- Pivot on which a drone's arm folds by hand, several times a day.
- Datum: upper outside face of an aluminium fork, z up.
- Fork: outside faces at z = 0 and -53, cheeks 3.4 mm thick, holes 6 mm.
- Between the cheeks a knuckle turns on plastic bushes, about 6.04 mm bore when fitted, from z = -5.2 to -47.8.
- Soft friction washers at both ends of the knuckle set the folding drag; tightening the pin must not alter it.
- Below the fork: an M4 lock nut on a 0.8 mm washer.
- Load: 48 N m of bending from the arm, carried as opposite side forces in the two cheeks.
- Fitted from above with a hex key. Wet, dusty.
- 600 a year.

Bending decides the steel. The cheeks' mid-planes are 49.6 mm apart, so each pushes with 48 / 0.0496 = 970 N. If the bushes answer about 10.5 mm further in, the 5.96 mm shank bears 970 × 10.5 / 20.8 = 490 MPa. Plain stainless bar would yield, so I use 42CrMo4, bought already hardened to about 30 HRC and turned without later heat treatment.

The shank is 53.1 mm long, 0.1 mm more than the fork. The washer and nut seat on its shoulder, so they can be tightened fully without pinching the cheeks or changing the drag.

Below the shoulder is a 7 mm M4 end with a 3.1 mm neck, which lets the thread finish clear of the seat. The head is 18 mm across and 3.5 mm high, with a 4 mm hex socket 2.5 mm deep. The finish is 5 µm of zinc-nickel, passivated black: 42CrMo4 soon rusts in the wet under blackening alone, and a rusty shank would wear the bushes and pit where it bends most. The plated shank measures 5.97 mm and still enters the 6 mm holes. The M4 thread is cut to 6g, which leaves 22 µm on its pitch diameter; the coat takes 20.

CAD program (OpenSCAD, mm):

```openscad
// Hinge pin.
// Its shank fills both cheeks of the fork; the nut seats on its shoulder and leaves the fork free.

$fn = 96;

PIN_D = 6;  // the holes; the shank is turned 0.04 smaller, then plated with 5 µm of zinc-nickel
PIN_FLOAT = 0.1;
PIN_KEY = 4;
PIN_KEY_DEPTH = 2.5;
HOOD_Z = 26.5;

PIN_SHOULDER = -2 * HOOD_Z - PIN_FLOAT;
PIN_TIP = PIN_SHOULDER - 7;
PIN_THREAD_END = PIN_SHOULDER - 1.2;
PIN_NECK_D = 3.1;
PIN_HEAD_TOP = 3.5;

PIN_PROFILE = [
    [0, PIN_TIP],
    [1.6, PIN_TIP],
    [2, PIN_TIP + 0.4],
    [2, PIN_THREAD_END],
    [PIN_NECK_D / 2, PIN_THREAD_END],
    [PIN_NECK_D / 2, PIN_SHOULDER],
    [PIN_D / 2 - 0.22, PIN_SHOULDER],
    [PIN_D / 2 - 0.02, PIN_SHOULDER + 0.2],
    [PIN_D / 2 - 0.02, 0],
    [9, 0],
    [9, 1],
    [5, PIN_HEAD_TOP],
    [0, PIN_HEAD_TOP]
];

eps = 0.01;

module hex_key(across_flats, depth) {
    cylinder(r = across_flats / 2 / cos(30), h = depth, $fn = 6);
}

module hinge_pin() {
    difference() {
        rotate_extrude() polygon(PIN_PROFILE);
        translate([0, 0, PIN_HEAD_TOP - PIN_KEY_DEPTH])
            hex_key(PIN_KEY, PIN_KEY_DEPTH + eps);
    }
}

hinge_pin();
```
